A jack's hand pump needs its moving piston. Heights are from the axis of the pin that drives it, at the bottom of the stroke.

- Barrel: 12 mm reamed bore, from 13 mm down to 74 mm below the pin, where a soft washer must not be hit.
- Stroke: 19.5 mm upward.
- Drive: an 8 mm pin across it, in a yoke with 12.6 mm between its cheeks. The yoke swings 53 degrees and leaves a free radius of 12 mm round the pin.
- Load: 8.6 kN down, with up to 1 kN sideways at the pin.
- Seal: O-ring 8.5 x 2 mm with a 1.5 mm back-up ring, 8.7 x 12 mm. Oil at 76 MPa below.
- Number: 20,000 a year.

Sliding under a side load asks for a hard, smooth surface, so the plunger is 42CrMo4, turned, cross drilled, hardened and then ground. Ground to 11.96 mm it has 0.04 mm of play in the bore. It is 81 mm long: 73 mm below the pin, which leaves 1 mm to the washer, and 8 mm above it, inside the yoke's free radius.

At the top of the stroke the pin stands 32.5 mm above the barrel. There 1 kN sideways bends the rod with 193 MPa, and the push adds 77.

The seal groove starts 3 mm from the lower end. It is 8.7 mm across, which squeezes the 2 mm cord to 1.65 mm, and 4 mm wide, so that the back-up ring fits above the O-ring on the side away from the pressure. Its core carries at most 145 MPa. The pin hole is 8.2 mm, and both ends are chamfered.

CAD program (CadQuery, mm):

```python
"""Plunger, upright: z = 0 is its lower end, 73 mm below the axis of the pin.

WELL_Z, BARREL_Z and PLUNGER_PIN_Z are heights above the underside of the jack, at the bottom of the stroke.
"""

import cadquery as cq

WELL_Z = 24.5
PLUNGER_PIN_Z = 100
PLUNGER_D, PLUNGER_PLAY, PLUNGER_TOP, PLUNGER_CLEAR = 12, 0.04, 8, 1  # it stops clear of the soft washer
GLAND = 1.65
GROOVE_W = 2.5
PLUNGER_GROOVE_Z, BACKUP_T = 3, 1.5
WASHER_T = 1.5
PIN_HOLE = 8.2
BARREL_Z = WELL_Z + WASHER_T
PLUNGER_L = PLUNGER_PIN_Z + PLUNGER_TOP - BARREL_Z - PLUNGER_CLEAR
PLUNGER_OUTLINE = [(PLUNGER_D - 1, 0), (PLUNGER_D - PLUNGER_PLAY, 1), (PLUNGER_D - PLUNGER_PLAY, PLUNGER_L - 1), (PLUNGER_D - 2, PLUNGER_L)]
PLUNGER_GROOVE = (PLUNGER_D - 2 * GLAND, PLUNGER_GROOVE_Z, GROOVE_W + BACKUP_T)


def solid_half(points):
    """Half a section through (diameter, height) points, closed along the axis, to revolve about z."""
    outline = [(0, points[0][1]), *[(d / 2, z) for d, z in points], (0, points[-1][1])]
    return cq.Workplane("XZ").polyline(outline).close()


d, z, width = PLUNGER_GROOVE
groove = cq.Workplane("XY", origin=(0, 0, z)).circle(PLUNGER_D / 2).circle(d / 2).extrude(width)
pin_hole = (
    cq.Workplane("YZ", origin=(0, 0, PLUNGER_L - PLUNGER_TOP))
    .circle(PIN_HOLE / 2)
    .extrude(PLUNGER_D / 2, both=True)
)
plunger = (
    solid_half(PLUNGER_OUTLINE)
    .revolve(360, (0, 0, 0), (0, 1, 0))
    .cut(groove)
    .cut(pin_hole)
)

result = plunger
```
